- Lines up the last gears of a toy car's rolling front end and holds the spring of its overload clutch. Datum: the shaft's rear end, forward positive.
- Rear plain bearing: -0.5 to 1.9 mm.
- A loose gear runs on the shaft from 2.1 to 8.1 mm; its pinion is only 4 mm across at the tooth roots.
- A neighbouring wheel passes 2.2 mm from the axis, up to 7.8 mm.
- Spring: 5 mm outside, 3.6 mm inside, 6.6 mm free, 12 N/mm. Its front end presses on the clutch gear at 14.0 mm and should give 20 N; 27.5 N when the clutch slips.
- The clutch gear turns and slides on the shaft from 14.0 to 17.3 mm.
- A plastic spindle must be held fast from 21.2 to 27.2 mm against the spring.
- The plastic parts are bored to suit.
- 200,000 a year.

The spring needs something to push against behind it. For 20 N it must be pressed by 1.7 mm, to 4.9 mm, so its seat lies at 9.1 mm. A collar 5 mm across and 0.8 mm thick does this. Its back, at 8.3 mm, clears the neighbouring wheel and leaves the loose gear 0.2 mm of play at each end, 0.4 mm in all.

Behind the collar the shaft is 2.5 mm, because the small pinion has a root only 4 mm across and needs plastic round its bore. Ahead of it the shaft is 3 mm, to carry the clutch gear, and passes through the spring with 0.3 mm to spare all round. The tip drops to 2.5 mm again: its knurl, 2.7 mm across, then slips through the clutch gear before it grips the spindle. The shaft bottoms in the spindle, and that sets the spring's length.

At this volume the shaft is headed from wire: ends reduced, collar upset between two dies. It is then knurled, hardened and nickel plated.

The model, in OpenSCAD:

```openscad
// Roll shaft.

$fn = 96;

TIGHT = 0.05;
END_PLAY = 0.2;
LEAD_IN = 0.3;
AXLE_D = 2.5;
SEAT_D = 3;
STEP_CONE = 30;
COLLAR_X = 57.6;
COLLAR_D = 5;
COLLAR_L = 0.8;
ROLL_SHAFT_X = 49.3;
ROLL_SHAFT_L = 27.2;
ROLL_TIP_X = 70.5;

// The cone between two diameters of a shaft; it ends 0.25 beyond z, in the lead-in of the bore that grips the thinner end.
function step_down(large, small, z) =
    let (end = z + LEAD_IN - TIGHT)
    [[large / 2, end - (large - small) / 2 / tan(STEP_CONE)], [small / 2, end]];

module roll_shaft_profile() {
    r = AXLE_D / 2;
    a = COLLAR_X - ROLL_SHAFT_X;
    polygon(concat(
        [[0, 0], [r - LEAD_IN, 0], [r, LEAD_IN], [r, a],
         [COLLAR_D / 2, a], [COLLAR_D / 2, a + COLLAR_L], [SEAT_D / 2, a + COLLAR_L]],
        step_down(SEAT_D, AXLE_D, ROLL_TIP_X - ROLL_SHAFT_X - END_PLAY),
        [[r, ROLL_SHAFT_L - LEAD_IN], [r - LEAD_IN, ROLL_SHAFT_L], [0, ROLL_SHAFT_L]]
    ));
}

// the collar seats the clutch spring; the tip is thinner, so that its knurl, which is drawn plain, passes through the clutch gear
rotate_extrude() roll_shaft_profile();
```
